Branches and tall weeds slide over the bumper of a tracked mower and reach the engine behind it. We need a shield that sheds them upward. It stands on the chassis's front tube, 50 mm square and about 526 mm long between its corner joints, and comes down on the bumper, a round tube of 38 mm. Taking the middle of the front tube's top as datum, the bumper's axis runs parallel to it, 95 mm ahead and 28 mm lower. The shield should rise at least 75 mm above the tube. Brackets between tube and bumper, up to 6 mm below the datum, must stay clear. Reckon with 500 N of brushwood pressing across its width, in all weathers. 300 a year.

One sheet with a single fold does it: a rear leg standing upright on the tube, and a front leg sloping down to the bumper at about 44 degrees. Together with the frame they close a triangle, so the thin sheet can't fold over.

The ridge stands 85 mm above the tube after its rounding. The front leg touches the bumper along a tangent and runs 2 mm past it, which leaves an edge to weld and no lip to catch a branch.

I use 2 mm S235, 530 mm wide to cover the front tube. Brushwood pressing halfway down the front leg, which spans about 150 mm, bends it with 19 N m. The section has 353 mm³, so that is 53 MPa. A single stout branch can still dent it.

A laser-cut rectangle and one stroke on the brake suit 300 a year, with a 3 mm inside radius.

The part in build123d (millimetres):

```python
"""Guard. An upturned vee from the front tube down onto the bumper; origin under its rear leg."""

import math
from build123d import *

TUBE = 50
RAIL_Z = 435
RAIL_TOP = RAIL_Z + TUBE / 2
BUMPER_X = 635
BUMPER_Z = 432
BUMPER_D = 38
GUARD_HALF, GUARD_T, GUARD_X, GUARD_APEX = 265, 2, 540, 552
Z = Vector(0, 0, 1)


def folded(points, t, r):
    """The section of a folded sheet: points run along one face, the metal lies to their left, r is the inside radius."""
    points = [Vector(*p) for p in points]
    ways = [(b - a).normalized() for a, b in zip(points, points[1:])]
    left, edges, ends = [Z.cross(w) for w in ways], [], []
    for depth in (0, t):
        here = start = points[0] + left[0] * depth
        for k in range(1, len(ways)):
            turn = math.atan2(ways[k - 1].cross(ways[k]).Z, ways[k - 1].dot(ways[k]))
            to_centre = r + t if turn > 0 else -r
            centre = points[k] - ways[k - 1] * abs(to_centre * math.tan(turn / 2)) + left[k - 1] * to_centre
            arc = [centre + n * (depth - to_centre) for n in (left[k - 1], (left[k - 1] + left[k]).normalized(), left[k])]
            edges += [Edge.make_line(here, arc[0]), Edge.make_three_point_arc(*arc)]
            here = arc[2]
        edges.append(Edge.make_line(here, points[-1] + left[-1] * depth))
        ends.append((start, points[-1] + left[-1] * depth))
    face = Face(Wire(edges + [Edge.make_line(a, b) for a, b in zip(*ends)]))
    return face if face.normal_at().Z > 0 else -face


apex, centre = Vector(0, GUARD_APEX - RAIL_TOP), Vector(BUMPER_X - GUARD_X, BUMPER_Z - RAIL_TOP)
reach, r = centre - apex, BUMPER_D / 2 + GUARD_T
toe = apex + reach.rotate(Axis.Z, math.degrees(math.asin(r / reach.length))).normalized() * (math.sqrt(reach.length ** 2 - r ** 2) + 2)
with BuildPart() as guard:
    with BuildSketch(Plane.XZ):
        add(folded([toe, apex, (0, 0)], GUARD_T, 3))
    extrude(amount=GUARD_HALF, both=True)

result = guard.part
```
